This plate closes the top of a six-arm drone's centre frame and carries its batteries; 120 are needed a year. Measured from the centre, an arm lies every 60 degrees from the x axis, and its root has M5 threads at radii 258, 285 and 312 mm, 21 mm either side of the arm's axis. At full thrust each root pushes inward with up to 4.6 kN. M4 posts to a lower plate stand at (0, ±139), (±135, ±139) and (±120, ±44), and posts for a socket bridge at (±94, ±20.5). Straps 25 mm wide pass down at x = ±163, y = ±95 and ±183. Cables pass in 22 mm grommets on the x axis at ±95, ±130, ±165 and ±215. Four 10 kg packs rest on top, and the canopy's wall leaves 340 mm from centre to flat. Its brackets, which pass the plate as the canopy is lowered on, leave 324 mm.

The plate is squeezed from six sides, so it must not buckle. I take 2.5 mm 6061-T6. Between a pair of screw holes, 4.6 kN on (52 - 11) x 2.5 mm is 45 MPa, counting only the 52 mm beside the arm. That is far below yield, so stiffness sets the thickness, and the ten posts hold the plate flat between the roots. Its buckling load is still to be tested.

Everything is a flat outline with holes, so it is laser cut in one pass, then rounded at the strap slots and anodised. The outline is a hexagon, 620 mm across flats, with its corners cut at 330 mm from the centre. That leaves 18 mm beyond the outer screws. The M5 holes are 5.5 mm, so the joint holds by friction. The strap slots are 31 x 4 mm. Square edges can cut through a tight strap, so theirs are rounded to 1 mm on both faces before anodising. Their inner walls stand 162 mm from the middle, flush with the ends of the packs' trays. Centred on the strap, they would lie 1.25 mm further in, and the strap would bend round the tray's sharp edge too. Four windows of 100 x 60 mm, clear of the posts, take out 0.16 kg.

CAD program (CadQuery, mm):

```python
"""Upper deck."""

import cadquery as cq

ARM_ANGLES = range(0, 360, 60)
CLEAR = {3: 3.4, 4: 4.5, 5: 5.5, 6: 6.6}  # ISO 273 clearance holes
SIDES = (1, -1)
QUADRANTS = [(1, -1), (-1, -1), (1, 1), (-1, 1)]
UPPER_T = 2.5
ROOT_R = 250
ROOT_L = 70
ROOT_SCREWS = [(x, y) for x in (8, ROOT_L / 2, ROOT_L - 8) for y in (21, -21)]
UPPER_FLAT = 310
UPPER_CORNER = 330
BAY_Y = 139
DECK_POSTS = [(0, BAY_Y), (135, BAY_Y), (-135, BAY_Y), (120, 44), (-120, 44)]  # half of the posts, the others lie opposite through the centre; they tie this deck, pressed in flight, to the stretched lower one
WINDOW_X, WINDOW_Y, WINDOW = 65, 45, (100, 60, 12)  # distances from (0, BAY_Y) to a window's middle; length, width and corner radius
GROMMET_D, SIGNAL_X, FEED_XS, WELL_X = 22, 95, (130, 165), 215
UPPER_GROMMETS = [(s * x, 0) for x in (SIGNAL_X, *FEED_XS, WELL_X) for s in SIDES]
PACK_W = 160
PACK_X = 82
TRAY_W = 2 * PACK_X + PACK_W
BELT_YS, BELT_W = [s * BAY_Y + d for s in (-1, 1) for d in (-44, 44)], 25
SLOT_W, SLOT_ROUND = 4, 1  # tight straps bend round the slots' edges
STRAP_SLOTS = [(s * (TRAY_W + SLOT_W) / 2, y) for s in SIDES for y in BELT_YS]  # inner walls flush with the trays' ends
BRIDGE_POSTS = [(a * 94, b * 20.5) for a, b in QUADRANTS]


def point(place, *at):
    return (place * cq.Location(at)).toTuple()[0]


TURNS = [cq.Location((0, 0, 0), (0, 0, 1), a) for a in ARM_ANGLES]
DECK_SCREWS = [point(t, ROOT_R + x, y, 0)[:2] for t in TURNS for x, y in ROOT_SCREWS]
POST_SCREWS = [(s * x, s * y) for s in (-1, 1) for x, y in DECK_POSTS]


def deck(flat, corner, grommets):
    flats = (
        cq.Workplane("XY")
        .polygon(6, 2 * flat, circumscribed=True)
        .extrude(UPPER_T)
        .rotate((0, 0, 0), (0, 0, 1), 30)
    )
    return (
        cq.Workplane("XY")
        .polygon(6, 2 * corner, circumscribed=True)
        .extrude(UPPER_T)
        .intersect(flats)
        .pushPoints(DECK_SCREWS)
        .circle(CLEAR[5] / 2)
        .cutBlind(UPPER_T)
        .pushPoints(POST_SCREWS)
        .circle(CLEAR[4] / 2)
        .cutBlind(UPPER_T)
        .pushPoints(grommets)
        .circle(GROMMET_D / 2)
        .cutBlind(UPPER_T)
    )


def upper_deck():
    length, width, radius = WINDOW
    windows = (
        cq.Workplane("XY")
        .rarray(2 * WINDOW_X, 2 * (BAY_Y - WINDOW_Y), 2, 2)
        .rect(length, width)
        .extrude(UPPER_T)
        .edges("|Z")
        .fillet(radius)
    )
    return (
        deck(UPPER_FLAT, UPPER_CORNER, UPPER_GROMMETS)
        .pushPoints(STRAP_SLOTS)
        .slot2D(BELT_W + 6, SLOT_W, 90)
        .cutBlind(UPPER_T)
        .pushPoints(BRIDGE_POSTS)
        .circle(CLEAR[4] / 2)
        .cutBlind(UPPER_T)
        .cut(windows)
    )


def at_slot_mouth(edge):
    """True for the strap slots' edges on both faces."""
    at = edge.Center()
    return abs(at.z - UPPER_T / 2) > SLOT_ROUND and any((at - cq.Vector(x, y, at.z)).Length < BELT_W for x, y in STRAP_SLOTS)


result = upper_deck().edges().filter(at_slot_mouth).fillet(SLOT_ROUND)
```
